This is the inner wall of a flow cell in a swimming tail that bends 25 degrees each way. Two identical ones lie back to back, one turned over about the tail's axis, with a 0.5 mm centre sheet between them. X runs aft from the tail's root, Y from its axis.

The outline's half height is 35 mm at X 0, 27.5 at X 66 and 25 at the end, X 139. The front bonds to an outer half round a 3.5 mm rim that closes at X 135, and along a 10 mm rib on the axis from X 10.5 aft. Between them go a membrane with border, 0.25 thick together, and 2 mm of liquid, in which lie a 1 mm felt and a 0.1 mm lining film. A 0.25 mm wire leaves at the root, Y -2.

The centre sheet starts at X 3.8 and has 4 mm holes at X 10 to 90, pitch 10, Y ±5 and ±15. It ends at X 103.7. From X 104 aft the tail's blade, also 0.5 mm thick, takes its place, with 3.6 mm holes at X 135.3, Y ±12. A 0.3 mm mesh with the same holes is bonded into the back. Keep water out at the root. Four a year.

The wall has to bend with the tail and bond to other rubber, so I mould it in silicone, 3.25 mm thick: a 2.25 mm recess over a 1 mm floor. The recess is stepped. A 0.25 mm rebate takes the membrane's edge, a ledge carries the felt clear of the floor, and a groove under that ledge holds the film's edge.

The back has a 0.3 mm recess for the mesh, which goes in after curing. Eighteen studs, 3.4 mm across and 0.5 high, stand on the positive Y side only. Turned over, the twin fills the other 18 holes, so the two bond through the centre sheet. A land 0.25 mm high over the first 3.5 mm meets the twin's and shuts the root. The mesh's recess starts at X 3.8, like the centre sheet. From X 2, as far in from the edge as at its sides, the land would hang over its front 1.5 mm as a lip 0.25 mm thick: the mould would need an undercut there, and the mesh couldn't be laid straight in. The mesh has to start at X 3.8 too, so I ask its designer to take 1.8 mm off its front.

A 3 mm peg at X 135.3, Y 12 and a 3.3 mm socket at Y -12 line the pair up.

The part in CadQuery (millimetres):

```python
"""Tail anode skin."""

import cadquery as cq

RIM = 3.5  # silicone round a recess
LAP = 1.6  # the membrane's hold on the rim
LEDGE = 1  # carries the felt clear of the floor
MEMBRANE_T = 0.13  # Nafion 115
BORDER_T = 0.12
FILM_T = 0.1
TUCK, FILM_BOND = 0.4, 0.15  # a film's edge lies in a groove under the ledge, where it can't start to peel; the groove's room for adhesive
FELT_T = 1
PLAY = 0.3  # round a cut layer in its moulded seat
ANOLYTE = 2  # depth of the liquid
NOTCH = 0.35  # a collector's room over its felt, and its way through the rim, which the seam's adhesive fills
REBATE = MEMBRANE_T + BORDER_T
ANODE_DEPTH = REBATE + ANOLYTE
FLOOR = 1  # the skin under a recess
SKIN_T = FLOOR + ANODE_DEPTH
RIB_W = 10
TAIL_L = 145
TAIL_WAIST = 66
TAIL_EDGE = 2
TAIL_ROWS = [(0, 35), (TAIL_WAIST, 27.5), (135, 25)]  # the pleated bulge: X, half height
TAIL_CELL_L, TAIL_SKIN_L = 135, 139
TAIL_RIB = 10.5  # from here aft a rib on the axis is bonded to the outer half
TAIL_EXIT = 2  # collectors, each side of the axis
CENTRE_T, MESH_T = 0.5, 0.3
MESH_HOLE, MESH_PITCH = 4, 10
BLADE_FRONT = 104
PEG_AT, PEG_D, PEG_L = (135.3, 12), 3, 2.3


def both_sides(upper):
    """Corners above the X axis, and their mirror images."""
    return [(x, -y) for x, y in upper] + upper[::-1]


def tail_row(x):
    """Half height of the tail's bulge at x."""
    a, b = next(pair for pair in zip(TAIL_ROWS, TAIL_ROWS[1:]) if x <= pair[1][0])
    return a[1] + (b[1] - a[1]) * (x - a[0]) / (b[0] - a[0])


def tail_skin_outline(length, start=0):
    return both_sides([(x, tail_row(min(x, TAIL_CELL_L))) for x in (start, TAIL_WAIST, length)])


def cell(depth, grow=0):
    """The recess of a cell, or what is larger or smaller than it all round. The rib runs out into the rim."""
    width = RIB_W - 2 * grow
    rib = (
        cq.Workplane("XY")
        .center(TAIL_RIB + (RIB_W + TAIL_L) / 2, 0)
        .slot2D(TAIL_L + width, width)
        .extrude(-depth)
    )
    return (
        cq.Workplane("XY")
        .polyline(tail_skin_outline(TAIL_CELL_L))
        .close()
        .offset2D(grow - RIM)
        .extrude(-depth)
        .cut(rib)
    )


def recess():
    """The room in the skin: the felt's seat, the liquid's depth, the film's groove and the collector's notch."""
    groove = FILM_T + FILM_BOND
    notch = cq.Workplane("XY", origin=(RIM / 2, -TAIL_EXIT, -(REBATE + NOTCH))).box(
        RIM + 1, NOTCH, REBATE + NOTCH, centered=(True, True, False)
    )
    return (
        cell(REBATE + NOTCH + FELT_T)
        .union(cell(ANODE_DEPTH, -LEDGE))
        .union(cell(groove, TUCK + FILM_BOND - LEDGE).translate((0, 0, groove - ANODE_DEPTH)))
        .union(cell(REBATE, LAP + PLAY))
        .union(notch)
    )


def perforations():
    return [(x, y) for x in range(MESH_PITCH, BLADE_FRONT - MESH_PITCH // 2, MESH_PITCH) for y in (-1.5 * MESH_PITCH, -0.5 * MESH_PITCH, 0.5 * MESH_PITCH, 1.5 * MESH_PITCH)]


def back_plane():
    return cq.Workplane("XY", origin=(0, 0, -SKIN_T))


def make_tail_mesh():
    start = RIM + PLAY  # like the centre sheet, clear of the land at the root
    return (
        back_plane()
        .polyline(tail_skin_outline(BLADE_FRONT, start - TAIL_EDGE))
        .close()
        .offset2D(-TAIL_EDGE)
        .pushPoints(perforations())
        .circle(MESH_HOLE / 2)
        .extrude(MESH_T)
    )


def make_tail_skin():
    """The anode skin. It is bonded to its twin by studs through the centre layer, and by a land that shuts the water out at the root."""
    studs = (
        back_plane()
        .pushPoints([at for at in perforations() if at[1] > 0])
        .circle(MESH_HOLE / 2 - PLAY)
        .extrude(-CENTRE_T)
    )
    land = (
        back_plane()
        .polyline(both_sides([(x, tail_row(x)) for x in (0, RIM)]))
        .close()
        .extrude(-CENTRE_T / 2)
    )
    # lines the twins up
    peg = (
        back_plane()
        .pushPoints([PEG_AT])
        .circle(PEG_D / 2)
        .extrude(-PEG_L)
        .faces("<Z")
        .edges()
        .chamfer(0.4)
    )
    socket = (
        back_plane()
        .pushPoints([(PEG_AT[0], -PEG_AT[1])])
        .circle((PEG_D + PLAY) / 2)
        .extrude(PEG_L - CENTRE_T + PLAY)
    )
    return (
        cq.Workplane("XY")
        .polyline(tail_skin_outline(TAIL_SKIN_L))
        .close()
        .extrude(-SKIN_T)
        .cut(recess())
        .cut(make_tail_mesh())
        .union(studs)
        .union(land)
        .union(peg)
        .cut(socket)
    )


result = make_tail_skin()
```
